Four posts hold the deck of a medical stand's pedestal 274 mm above its base plate. At 150 stands that makes 600 a year, and I'd like one piece for all four places.

Take the M8 screw axis at the base plate as datum. One M8 screw enters from below and reaches 15 mm in. Another enters from above on the same axis and reaches 13 mm in.

At the rear pair, a service door closes over the plastic pedestal shell, whose inner face is 24 mm from the axis. The post must back the shell there and take the door's M4 screws, 38 and 238 mm above the base plate, each reaching 7 mm in. At the front pair the shell leaves 27 mm beside the axis.

A push on the stand loads a post with up to 250 N, pull or push. The posts also carry the earth bond between the two plates. They are hidden and dry.

This is a spacer with threads, so it is 32 x 20 mm flat bar in 6061-T6, sawn to 274 mm and drilled and tapped in a jig. It stays bare, because its ends have to conduct the earth bond.

The M8 axis lies 8 mm from one narrow face and 24 mm from the other, so the far face touches the shell where the door is screwed on. Turned half round, the same post clears the front shell by about 3 mm, and its door threads simply stay empty.

The M8 threads are 18 mm deep at both ends, more than either screw reaches. The M4 threads are 10 mm deep, at 38 and 238 mm. They lie beyond the ends of the M8 holes, so no two holes meet. The 250 N is small for an M8 thread in aluminium; the section follows from the screw positions.

CAD program (build123d, mm):

```python
"""Post."""

from build123d import *

CASTOR_H = 146
LEG_T = 20
REAR_POST = (82, 48)
BASE_TOP = CASTOR_H + LEG_T
MID_Z = 428
MID_H = 24
MID_T = 12
MID_TOP = MID_Z + MID_H
POST_W, POST_T, POST_OFF, POST_L = 32, 20, 8, MID_TOP - MID_T - BASE_TOP
DOOR_Z = 304
DOOR_SCREWS = [(y, z) for y in (-REAR_POST[1], REAR_POST[1]) for z in (-100, 100)]
PITCH = {1.6: 0.35, 2.5: 0.45, 3: 0.5, 4: 0.7, 5: 0.8, 6: 1, 8: 1.25, 10: 1.5, 16: 2, 22: 1.5}
NX = (-1, 0, 0)
UP = (0, 0, 1)
DOWN = (0, 0, -1)
LOW = (Align.CENTER, Align.CENTER, Align.MIN)
CUT = Mode.SUBTRACT


def on(point, way):
    return Plane(point, z_dir=way).location


def outline(*corners):
    """A closed outline through corners (u, v) or (u, v, radius)."""
    with BuildSketch() as sketch:
        Polygon(*[c[:2] for c in corners], align=None)
        for u, v, r in (c for c in corners if len(c) == 3):
            fillet(sketch.vertices().sort_by_distance((u, v, 0))[0], r)
    return sketch.sketch


def window(u0, u1, v0, v1, r=0):
    return outline(*[(u, v, r) if r else (u, v) for u, v in ((u0, v0), (u1, v0), (u1, v1), (u0, v1))])


def prism(sketch, start, end, plane=Plane.XY, mode=Mode.ADD):
    extrude(plane.offset(start) * sketch, amount=end - start, dir=plane.z_dir, mode=mode)


def drill(places, d, depth, way=DOWN):
    with Locations(*[on(p, way) for p in places]):
        Cylinder(d / 2, depth, align=LOW, mode=CUT)


def tap(places, m, depth, way=DOWN):
    """A blind thread, with its core hole two pitches deeper."""
    drill(places, m, depth, way)
    drill(places, round(m - PITCH[m] + 0.001, 1 if m > 3 else 2), depth + 2 * PITCH[m], way)


with BuildPart() as post:
    prism(window(-POST_OFF, POST_W - POST_OFF, -POST_T / 2, POST_T / 2), 0, POST_L)
    tap([(0, 0, 0)], 8, 18, UP)
    tap([(0, 0, POST_L)], 8, 18)
    tap([(POST_W - POST_OFF, 0, DOOR_Z + z - BASE_TOP) for z in {z for _, z in DOOR_SCREWS}], 4, 10, NX)

result = post.part
```
